Design the last gear of a walking toy's drive. It turns the crankshaft at 88 rpm with up to 60 mN m, at which a clutch slips.

The shaft is 3.5 mm round with a flat 1.15 mm from its axis. Datum is the end of the right crank's hub, against which your part sits; positive is to the left. The case's bearing face is at −0.2 mm. An acetal pinion with 10 teeth, module 0.5, pressure angle 20° and profile shift +0.3, drives you at 11.5 mm centres and 3.6:1. Its teeth run from −0.3 to 3.4 mm, and a 9 mm disc on it follows up to 4.9 mm. From 4.9 to 7.0 mm another wheel on the pinion's axis passes 2.9 mm from yours.

An eccentric on the same shaft begins at 8.7 mm, and your part should keep it there. It must not work loose or slide. Greased, enclosed; 200,000 a year.

Ratio and centres fix 36 teeth of module 0.5. At 60 mN m and 9 mm radius they carry 6.7 N, which moulded nylon takes easily, and nylon runs well against the acetal pinion. The toothed disc is 2.8 mm thick. It stays within the pinion's teeth and ends 0.6 mm before the disc beside them.

A hub continues to 8.6 mm and does two jobs. It spaces the eccentric, with 0.1 mm of play, and it lengthens the grip on the shaft. It is only 5 mm across at its end, because the neighbouring wheel passes 2.9 mm from the axis. With draft that leaves about 0.3 mm.

The D-shaped bore is 0.06 mm under the shaft's size, so the wheel is pressed on and stays, while the flat carries the torque. A lead-in of the same D at the crank end turns the wheel into line as it starts.

The gate lies on the disc's face, between the teeth and the case's bearing.

CAD program (build123d, mm):

```python
"""Output wheel. The flat carries the torque. The wheel is pressed on until it meets the right crank's hub.

Z points to the left, as in the brief, but the brief's datum, the end of that hub, lies at Z = -6.1.
"""

import math
from build123d import *

DRAFT = 1
MODULE, PRESSURE, SHIFT, TOPPING, BACKLASH = 0.5, 20, 0.3, 0.14, 0.08
PINION_TEETH = 10
OUTPUT_TEETH = 36
OUTPUT_LEVELS, OUTPUT_HUB_D = (-6.1, -3.3, 2.5), 5  # wheel, hub
SHAFT_D = 3.5
SHAFT_FLAT = 1.15
SHAFT_CHAMFER = 0.35
SHAFT_GRIP = 0.06


def polar(length, degrees):
    return Vector(length, 0).rotate(Axis.Z, degrees)


def post(at, d, tip, root, mode=Mode.ADD, draft=DRAFT):
    """A round post or cored hole along Z, d across at its tip and growing toward its root."""
    with Locations(Plane((*tuple(at)[:2], tip), z_dir=(0, 0, root - tip))):
        length, upright = abs(root - tip), (Align.CENTER, Align.CENTER, Align.MIN)
        if draft:
            Cone(d / 2, d / 2 + length * math.tan(math.radians(draft)), length, align=upright, mode=mode)
        else:
            Cylinder(d / 2, length, align=upright, mode=mode)


def involute(degrees):
    return math.tan(math.radians(degrees)) - math.radians(degrees)


def half_tooth(teeth, shift, radius):
    """Half the angle, in radians, that a tooth takes up at a radius."""
    base = MODULE * teeth / 2 * math.cos(math.radians(PRESSURE))
    at_pitch = (math.pi / 2 + 2 * shift * math.tan(math.radians(PRESSURE)) - BACKLASH / 2 / MODULE) / teeth
    return at_pitch + involute(PRESSURE) - involute(math.degrees(math.acos(min(base / radius, 1))))


def toothed(teeth, levels):
    """A spur gear with a tooth on +X. Pinions are shifted out and topped, and wheels shifted in by as much."""
    shift = SHIFT if teeth == PINION_TEETH else -SHIFT
    pitch = MODULE * teeth / 2
    root, tip = pitch + MODULE * (shift - 1.25), pitch + MODULE * (shift + 1 - TOPPING * (shift > 0))
    foot = max(pitch * math.cos(math.radians(PRESSURE)), root + 0.1)

    def flank_points(tooth, way):
        return [polar(r, 360 * tooth / teeth + way * math.degrees(half_tooth(teeth, shift, r))) for r in (root, foot, (foot + tip) / 2, tip)]

    with BuildSketch(Plane.XY.offset(levels[0])) as wheel:
        with BuildLine():
            for k in range(teeth):
                rising, falling, following = flank_points(k, -1), flank_points(k, 1), flank_points(k + 1, -1)
                for points in (rising, falling):
                    Line(points[:2])
                    ThreePointArc(points[1:])
                RadiusArc(rising[3], falling[3], -tip)
                RadiusArc(falling[0], following[0], -root)
        make_face()
    extrude(wheel.sketch, amount=levels[1] - levels[0], dir=(0, 0, 1))


def shaft_section(play, level):
    """The crankshaft's D, larger by play. Its flat faces +Y."""
    with BuildSketch(Plane.XY.offset(level)) as section:
        Circle((SHAFT_D + play) / 2)
        with Locations((0, SHAFT_FLAT + play / 2)):
            Rectangle(2 * SHAFT_D, SHAFT_D, align=(Align.CENTER, Align.MIN), mode=Mode.SUBTRACT)
    return section.sketch


def shaft_socket(play, mouth, end):
    """A hole for the crankshaft, with a lead-in that follows the D and so turns the piece into line."""
    way = math.copysign(1, end - mouth)
    extrude(shaft_section(play, mouth), amount=abs(end - mouth), dir=(0, 0, way), mode=Mode.SUBTRACT)
    loft([shaft_section(play + 2 * SHAFT_CHAMFER, mouth), shaft_section(play, mouth + way * SHAFT_CHAMFER)], ruled=True, mode=Mode.SUBTRACT)


with BuildPart() as wheel:
    toothed(OUTPUT_TEETH, OUTPUT_LEVELS[:2])
    post((0, 0), OUTPUT_HUB_D, OUTPUT_LEVELS[2], OUTPUT_LEVELS[1])
    shaft_socket(-SHAFT_GRIP, *OUTPUT_LEVELS[::2])

result = wheel.part
```
